An air distributor, moulded in glass-filled PBT, has an open channel on top. Design the lid that seals it for good, from -0.8 to +1.5 bar.

The channel's rim is flat, and it is the height datum. In plan, measured from the front middle of the housing, a gallery 52.2 mm long and 4 mm wide is centred at y = -6. From it two legs, 4 mm wide, run back at x = ±18 to y = -30.4. Corners are rounded to 0.7 mm, and the walls round the channel are 1.4 mm thick. The channel is 5.6 mm deep and narrows by 1 degree a side.

Valve barrels in front come back to y = -2.3. Pads in the housing's cover press on the lid 1.2 mm above the rim. Air must pass freely below it. Rate: 30,000 a year.

At 1.5 bar the air lifts on about 390 mm² of channel, which is 58 N. Spread round some 200 mm of edge, that is 0.3 N a mm. Strength is easy here; tightness is the task, so I weld the lid all round by ultrasound. That calls for the distributor's own material, glass-filled PBT, injection-moulded.

The plate follows the outside of the channel's walls and is 1.2 mm thick, up to the cover's pads. It clears the barrels by 0.3 mm.

Below it a raised land enters the channel, 1 mm deep and 0.4 mm too wide on each side. The weld is meant to melt that overlap away and leave a continuous joint down the wall. Below the land, a tapered pilot 0.5 mm deep starts 0.1 mm clear of each wall, so the lid finds its place before the weld begins. Together they reach 1.5 mm into the 5.6 mm channel, which leaves over 4 mm for the air.

An overlap of 0.4 mm (`LID_GRIP`) is usual for a shear joint on a part over 35 mm long. The lid can lie 0.1 mm to one side in the channel, which still leaves 0.3 mm of overlap on the other. With a land only 0.15 mm too wide, 0.05 mm would be left there, less than mouldings of this length vary, and the weld could leak. The welding nest must hold the channel's walls from outside, in front between the valve barrels, or the land spreads them instead of melting in.

The model, in build123d:

```python
"""Distributor lid."""

from build123d import *

DRAFT = 1
PINCH_AT = 5.2
CASE_L = 37
CLEAR = 0.2
HOSE_X, HOSE_Y = 18, PINCH_AT - CASE_L
CHANNEL = 4
CHANNEL_WALL = 1.4
GALLERY_Y = -6
GALLERY_W = 55
LID, LID_SHEAR, LID_GRIP, LID_PILOT = 1.2, 1, 0.4, 0.5  # shear joint for the ultrasonic weld: 1 deep, 0.8 tight across


def channel_plan(wall):
    """The air channel, grown by a wall: a gallery behind the cocks, and a leg back to each hose."""
    width = CHANNEL + 2 * wall
    rear = HOSE_Y + CHANNEL_WALL - wall
    with BuildSketch() as plan:
        with Locations((0, GALLERY_Y)):
            Rectangle(GALLERY_W + 2 * (wall - CHANNEL_WALL), width)
        with Locations([(side * HOSE_X, (GALLERY_Y + rear) / 2) for side in (-1, 1)]):
            Rectangle(width, GALLERY_Y - rear)
        fillet(plan.vertices(), CHANNEL_WALL / 2)
    return plan.sketch


with BuildPart() as lid:
    extrude(channel_plan(CHANNEL_WALL), amount=LID, taper=DRAFT)
    extrude(channel_plan(LID_GRIP), amount=-LID_SHEAR, taper=DRAFT)
    extrude(Plane.XY.offset(-LID_SHEAR) * channel_plan(-CLEAR / 2), amount=-LID_PILOT, taper=10 * DRAFT)

result = lid.part
```
